A hand-lever sheet metal shrinker needs 3,000 a year of the lever that holds its handle, turning on a 10 mm pin between cheeks 27 mm apart, from 60° above horizontal down to 20°. The handle's 14.9 mm spigot has a groove 6 mm wide and 13 mm across, centred 10 mm from its end, and is pulled with up to 400 N at 369 mm from the pin; in return the lever lifts, against 9.4 kN, a round end of 4 mm radius and 25 mm width whose centre goes from 14.4 mm ahead of the pin and 2.4 mm below it to 12.4 mm ahead and 7.3 mm above. At rest it sits on a shelf 15 mm below the pin, in a channel with 3 mm corner fillets, and an adjustable M8 screw must end its swing on an iron face 17.5 mm below the pin, measured square to the face, which is tilted 25° up to the rear and centred 13 mm along that tilt.

The lever is milled from 25 mm square bar in tempered 42CrMo4, which leaves 5 mm of wall round a 15 mm handle socket. The socket is 22.5 mm deep, and an M5 set screw 30 mm from the pin meets the handle's groove.

On the other side of the pin a toe, 8.5 mm thick, reaches 19 mm from the axis. Its flat face is set 4 mm off the line through the pin, so the round end's centre stays on that line through the stroke. The notch above it has a 4.5 mm root radius. It comes within 3.5 mm of the pin's bore, the price of so short a lever arm, and is to be proved by test.

Toe and pivot are hardened for the contact pressure. The threads stay soft. The M8 hole, 13 mm from the pin, is tapped through the whole bar. The toe's lower edges are chamfered 2 mm to clear the channel's fillets.

The part in FreeCAD (millimetres):

```python
"""Fulcrum arm, drawn about the pin's axis with its bar level along X; at rest the bar points 60 degrees up."""

from math import atan2, degrees, radians, tan
import FreeCAD as App
import Part
from FreeCAD import Vector

WIDTH = 42
FRONT_PIVOT = (40.5, 98.5)
REAR_PIVOT, REAR_D = (117.5, 83), 10
BAR = 25
NOSE_UP = 12
KNUCKLE = (65, -4.5)
KNUCKLE_R = 4
SOCKET_END, SOCKET_UP = 42.5, 60
TOE, TOE_R, TOE_CHAMFER, NOTCH, NOTCH_R, NOTCH_LEAN = 19, 2.5, 2, 9.5, 4.5, 12  # the toe lifts the knuckle
SOCKET_DEPTH = 22.5
SOCKET_R = 1
SET_X = 30
SET_D = 5
STOP_X = 13
STOP_D = 8
SHEET = 1.5
THUMB_H = 9.5
HANDLE_D = 15
X_AXIS = Vector(1, 0, 0)
Y_AXIS = Vector(0, 1, 0)
Z_AXIS = Vector(0, 0, 1)
FRAME = App.Placement(Vector(0, 0, WIDTH / 2 + SHEET + THUMB_H), App.Rotation())
PRESSURE = FRAME * App.Placement(Vector(*FRONT_PIVOT, 0), App.Rotation(Z_AXIS, -NOSE_UP))
FULCRUM = FRAME * App.Placement(Vector(*REAR_PIVOT, 0), App.Rotation(Z_AXIS, SOCKET_UP))
ON_TOE = (FULCRUM.inverse() * PRESSURE).multVec(Vector(*KNUCKLE, 0))
TOE_ANGLE = degrees(atan2(ON_TOE.y, ON_TOE.x))


def prism(points, direction):
    """Extrude the closed polygon through the points"""
    return Part.Face(Part.makePolygon(points + points[:1])).extrude(direction)


def fulcrum_arm_blank(notch_r=NOTCH_R):
    """The toe springs from a round hub; the notch over it takes the knuckle"""
    # drawn with the toe along X, then turned to its angle
    bar = Part.makeBox(SOCKET_END, BAR, BAR, Vector(0, -BAR / 2, -BAR / 2))
    bar = bar.rotated(Vector(0, 0, 0), Z_AXIS, -TOE_ANGLE)
    toe = Part.makeBox(TOE, BAR / 2, BAR, Vector(0, 0, -BAR / 2))
    notch = prism(
        [
            Vector(NOTCH, KNUCKLE_R, -BAR / 2),
            Vector(NOTCH - BAR * tan(radians(NOTCH_LEAN)), KNUCKLE_R - BAR, -BAR / 2),
            Vector(BAR, KNUCKLE_R, -BAR / 2),
        ],
        Vector(0, 0, BAR),
    )
    hub = Part.makeCylinder(BAR / 2, BAR, Vector(0, 0, -BAR / 2))
    blank = hub.fuse(bar).removeSplitter().fuse(toe).removeSplitter()
    blank = blank.cut(notch).removeSplitter()

    corner = Vector(NOTCH, KNUCKLE_R, 0)
    notch_edge = min(blank.Edges, key=lambda e: e.CenterOfMass.distanceToPoint(corner))
    blank = blank.makeFillet(notch_r, [notch_edge])
    toe_edges = [
        e for e in blank.Edges
        if abs(e.CenterOfMass.x - TOE) < 1e-4 and abs(e.CenterOfMass.z) < 1e-4
    ]
    blank = blank.makeFillet(TOE_R, toe_edges)

    # the toe's lower edges clear the channel's fillets
    for z in (BAR / 2, -BAR / 2):
        chamfer = prism(
            [
                Vector(-BAR, BAR / 2 + TOE_CHAMFER, z),
                Vector(-BAR, BAR / 2, z + TOE_CHAMFER),
                Vector(-BAR, BAR / 2 - TOE_CHAMFER, z),
                Vector(-BAR, BAR / 2, z - TOE_CHAMFER),
            ],
            Vector(2 * BAR, 0, 0),
        )
        blank = blank.cut(chamfer)
    return blank.rotated(Vector(0, 0, 0), Z_AXIS, TOE_ANGLE)


pivot = Part.makeCylinder(REAR_D / 2, 2 * BAR, Vector(0, 0, -BAR))
socket = Part.makeCylinder(HANDLE_D / 2, SOCKET_DEPTH, Vector(SOCKET_END - SOCKET_DEPTH, 0, 0), X_AXIS)
socket = socket.makeFillet(SOCKET_R, [min(socket.Edges, key=lambda e: e.CenterOfMass.x)])
stop_hole = Part.makeCylinder(STOP_D / 2, 2 * BAR, Vector(STOP_X, -BAR, 0), Y_AXIS)
set_hole = Part.makeCylinder(SET_D / 2, BAR / 2, Vector(SET_X, 0, 0), Y_AXIS)

result = fulcrum_arm_blank().cut(pivot).cut(socket).cut(stop_hole).cut(set_hole).removeSplitter()
Part.show(result)
```
